A spray head hangs below each motor of a drone and folds up by hand for transport. This part links the pivot to the spray head.

Datum: pivot axis along y, z up, part hanging.

- Pivot: M6 screw through a fixed tongue 22 mm wide. The tongue's stop faces, 16 mm from the axis, must limit the swing at both ends.
- A pressing disc 15.9 mm in diameter must slide through one side to rub on the tongue.
- Spray head: top face at z = −168, 56 mm across, with M3 threads at (±16, ±16), screwed from above.
- A 12 mm hose comes from above and goes to a fitting below, at y = 35.
- A motor cable enters near the top and runs down the middle to the spray head.
- The spray head weighs under 0.6 kg: at most 18 N at 3 g.
- Chemicals; no trapped water. 600 a year.

Hose, cable, fork and flange in one light piece call for a moulding, and 600 a year can bear a simple tool. I use PA6-GF30 for stiffness. Two halves open sideways, and one core pulls out through the foot, so the body is hollow with a 2.8 mm wall.

The neck is 28 mm across and flares to 55 mm over the spray head. Four flutes in the flare let a driver reach the M3 screws, which sit on 4 mm floors. A duct down one side guides the hose to y = 35. Its open foot also drains the inside.

At the top, two round cheeks leave 22.3 mm for the tongue. The fork's floor lies 16 mm from the pivot and meets the tongue's stops. All these faces have 0.7° of draft, both ways from the middle. The pivot hole, the 16 mm hole for the pressing disc and the 7 mm cable hole are drilled afterwards.

CAD program (CadQuery, mm):

```python
"""Stalk."""

from math import radians, sin, tan
import cadquery as cq

CORNERS = {"front left": (-1, -1), "front right": (1, -1), "rear left": (-1, 1), "rear right": (1, 1)}
PIVOT_D = 6
KNUCKLE_R = 16
KNUCKLE_TONGUE = 22
HEAD_R, HEAD_W, FORK_DRAFT, LEAD_HOLE_D, LEAD_HOLE_Z = 17.5, 31, 0.7, 7, -25
FORK_PLAY = 0.3
PRESSER_D = 16
STALK_FOOT, STALK_SCREW, STALK_WALL, FLUTE_R = -168, 16, 2.8, 3.2
STALK_ROWS = [(14, -KNUCKLE_R - 0.5), (16, -110, 60), (27, -149, 50), (27.5, STALK_FOOT)]
DUCT_ROWS, DUCT_R, DUCT_WALL, DUCT_FLANK, DUCT_END = [(22.5, -44), (35, STALK_FOOT)], 9.5, 2.5, 8, -134
Y = cq.Vector(0, 1, 0)


def outline(points):
    """A closed sketch; a third number on a point rounds that corner."""
    sketch = cq.Sketch().polygon([p[:2] for p in points + points[:1]])
    for p in points:
        if len(p) > 2:
            corner = cq.selectors.NearestToPointSelector((p[0], p[1], 0))
            sketch = sketch.reset().vertices(corner).fillet(p[2]).reset()
    return sketch


def rect(x0, x1, y0, y1, r=0):
    return [(x, y, r) if r else (x, y) for x, y in ((x0, y0), (x1, y0), (x1, y1), (x0, y1))]


def pad(points, start, end, plane="XY"):
    """Extrudes an outline (x, y) along z."""
    return cq.Workplane(plane).workplane(offset=start).placeSketch(outline(points)).extrude(end - start)


def pad_y(points, start, end):
    """Extrudes an outline (x, z) along y."""
    return pad(points, -max(start, end), -min(start, end), "XZ")


def turned(profile, at=(0, 0, 0)):
    """Revolves an outline (radius, height) about an upright axis."""
    return cq.Workplane("XZ", origin=at).placeSketch(outline(profile)).revolve()


def rod(d, at, way, length):
    """A cylinder from a point."""
    return cq.Workplane(obj=cq.Solid.makeCylinder(d / 2, length, cq.Vector(*at), way))


def lofted(sections):
    """A ruled loft through (outline, z) sections."""
    sketches = [outline(points).moved(cq.Location((0, 0, z))) for points, z in sections]
    return cq.Workplane("XY").placeSketch(*sketches).loft(ruled=True)


def hose_duct(t):
    """The duct from the stalk's axis outward, t inside its skin."""
    r, flank = DUCT_R - t, radians(DUCT_FLANK - 2 * t)
    tips = [(y + r / sin(flank), z) for y, z in DUCT_ROWS]
    return lofted([([(tip * tan(flank), 0), (0, tip, r), (-tip * tan(flank), 0)], z) for tip, z in tips])


def bottle(t):
    """The slim neck and its flare, t inside the skin."""
    (neck, top), *rows = [(r - t, *more) for r, *more in STALK_ROWS]
    profile = outline([(0, top - t), (neck, top - t, 1.5), *rows, (0, STALK_FOOT)])
    return cq.Workplane("YZ").placeSketch(profile).revolve()


def stalk_head():
    """Two round cheeks on a shoulder that runs out into the neck; their faces and the fork's floor have draft both ways."""
    half, gap, reach = HEAD_W / 2, KNUCKLE_TONGUE / 2, 30
    draft = reach * tan(radians(FORK_DRAFT))
    cheeks = pad([(-reach, draft - half), (0, -half), (reach, draft - half), (reach, half - draft), (0, half), (-reach, half - draft)], -70, reach)
    fork = pad([(-reach, -gap - FORK_PLAY - draft), (0, -gap - FORK_PLAY), (reach, -gap - FORK_PLAY - draft), (reach, gap + draft), (0, gap), (-reach, gap + draft)], -reach, reach)
    floor = pad_y([(-reach, -KNUCKLE_R - draft), (0, -KNUCKLE_R), (reach, -KNUCKLE_R - draft), (reach, reach), (-reach, reach)], -reach, reach)
    return (
        turned([(0, -44), (13.5, -44), (15.3, -20, 20), (HEAD_R + 2, -5), (0, -5)])
        .union(rod(2 * HEAD_R, (0, -half - 1, 0), Y, HEAD_W + 2))
        .intersect(cheeks)
        .cut(fork.intersect(floor))
    )


def stalk_outside():
    duct_end = cq.Plane((0, DUCT_ROWS[1][0] + DUCT_R, DUCT_END), (1, 0, 0), (0, 1, -1))
    stalk = (
        hose_duct(0)
        .cut(cq.Workplane(duct_end).rect(200, 200).extrude(100))
        .union(bottle(0))
        .union(stalk_head())
    )
    for sx, sy in CORNERS.values():  # each screw stands in a flute
        floor = cq.Plane(cq.Location((sx * STALK_SCREW, sy * STALK_SCREW, STALK_FOOT + 4), (0, sx * FORK_DRAFT, 0)))
        flute = [(sx * x, sy * y, *r) for x, y, *r in ((-FLUTE_R, -FLUTE_R, FLUTE_R), (16, -FLUTE_R - 0.6), (16, 16), (-FLUTE_R, 16))]
        stalk = stalk.cut(pad(flute, 0, 60, floor))
    return stalk


def stalk_core():
    core = bottle(STALK_WALL)  # the duct's open foot also drains the stalk
    for x, y in CORNERS.values():
        bulge = [(rect(x * near, x * 40, y * near, y * 40, 6), z) for near, z in ((STALK_SCREW - 5.7, STALK_FOOT), (STALK_SCREW - 7.2, -70))]
        screw = turned([(0, 0), (1.75, 0), (1.65, 4.5), (0, 4.5)], (x * STALK_SCREW, y * STALK_SCREW, STALK_FOOT))
        core = core.cut(lofted(bulge)).union(screw)
    return core.union(hose_duct(DUCT_WALL))


def make_stalk():
    return (
        stalk_outside()
        .cut(stalk_core())
        .cut(rod(PIVOT_D + 0.1, (0, 0, 0), Y, HEAD_W))
        .cut(rod(PRESSER_D, (0, 0, 0), -Y, HEAD_W))
        .cut(rod(LEAD_HOLE_D, (0, 0, LEAD_HOLE_Z), Y, HEAD_W))
    )


result = make_stalk()
```
